A thumb switches a small drone on through this key, which passes the press from the outside of the cover to a switch on a board inside. Measured up from the board's top, the switch's round stem is 3.5 mm across, ends at 13 mm and moves 0.3 mm; the cover slopes over it, with its outer face 23 to 27 mm up and a 9.4 mm hole in line with the stem, through 3 mm of wall. It sees sun and dry air, and 3,000 are needed a year.

The key has to bridge the gap between a thin stem and a thumb, and stay free in its hole. ASA keeps its colour in sunlight, and moulding gives the stepped round shape in one shot.

The head is 9 mm across, which leaves 0.2 mm a side in the cover. Its top is at 27.4 mm, about level with the high side of the slope and proud of the low side, so the thumb finds it.

Below the head the key narrows to about 6 mm. The mould parts and is gated at that step, where any witness stays inside the body instead of rubbing in the hole.

A 3.65 mm bore, 6 mm deep with a chamfered mouth, slips over the stem and is glued. A narrower core runs on above it to 2 mm under the top, to thin the thick middle.

The model, in build123d:

```python
"""Power key. Its origin lies on the top of the switch's board; only KEY_TOP and BOARD_Z are measured from the seam of the drone's body, 6.6 mm lower."""

import math
from build123d import *

DRAFT = 0.7
GLUE_GAP = 0.15  # on the diameter
KEY_D = 9
KEY_TOP = 34
KEY_HEAD = 8
BOARD_Z = 5
BOARD_T = 1.6
SWITCH_STEM = 3.5
SWITCH_REACH = 13


def outline(corners, inset=0):
    """A closed wire through corners (x, y) or (x, y, radius), moved inward by inset."""
    points = [Vector(c[0], c[1]) for c in corners]
    if sum(a.cross(b).Z for a, b in zip(points, points[1:] + points[:1])) < 0:
        points, corners = points[::-1], corners[::-1]
    turns = []
    for k, point in enumerate(points):
        come, go = (point - points[k - 1]).normalized(), (points[(k + 1) % len(points)] - point).normalized()
        turn = math.atan2(come.cross(go).Z, come.dot(go))
        inward = Vector(-come.Y - go.Y, come.X + go.X).normalized()
        point += inward * inset / math.cos(turn / 2)
        if len(corners[k]) < 3 or not corners[k][2]:
            turns.append([point])
            continue
        way = math.copysign(1, turn)
        radius = max(corners[k][2] - way * inset, 0.2)
        run = radius * math.tan(abs(turn) / 2)
        turns.append([point - come * run, point + inward * way * radius * (1 / math.cos(turn / 2) - 1), point + go * run])
    edges = []
    for here, there in zip(turns, turns[1:] + turns[:1]):
        edges += [Edge.make_three_point_arc(*here)] if len(here) == 3 else []
        edges.append(Edge.make_line(here[-1], there[0]))
    return Wire(edges)


def peg(d, start, end, at=(0, 0), plane=Plane.XY, draft=DRAFT):
    """A boss or a cored hole: d across at start, narrowing toward end."""
    base = Plane(plane.from_local_coords((*at, start)), x_dir=plane.x_dir, z_dir=plane.z_dir * (end - start))
    length = abs(end - start)
    return Solid.make_cone(d / 2, d / 2 - length * math.tan(math.radians(draft)), length, base) if draft else Solid.make_cylinder(d / 2, length, base)


def rod(d, start, end, at=(0, 0), plane=Plane.XY):
    return peg(d, start, end, at, plane, 0)


def lead_in(d, mouth, way, at=(0, 0), plane=Plane.XY, size=0.4):
    """The chamfer at the mouth of a bore that runs that way (1 or -1)."""
    return peg(d + 2 * size, mouth, mouth + way * (size + 0.2), at, plane, 45)


def turned(profile, plane=Plane.XY):
    """A profile (radius, height[, corner radius]) revolved about the plane's normal."""
    with BuildPart() as body:
        with BuildSketch(Plane.XZ):
            add(Face(outline(profile)))
        revolve(axis=Axis.Z)
    return body.part.moved(plane.location)


CUT = Mode.SUBTRACT

top, low = KEY_TOP - BOARD_Z - BOARD_T, SWITCH_REACH - 6
with BuildPart() as key:
    add(turned([(0, low), (3, low), (3.2, top - KEY_HEAD), (KEY_D / 2, top - KEY_HEAD), (KEY_D / 2 - 0.08, top, 0.8), (0, top)]))
    add([rod(SWITCH_STEM + GLUE_GAP, low, SWITCH_REACH), lead_in(SWITCH_STEM, low, 1, size=0.3), peg(2.4, SWITCH_REACH, top - 2)], mode=CUT)

result = key.part
```
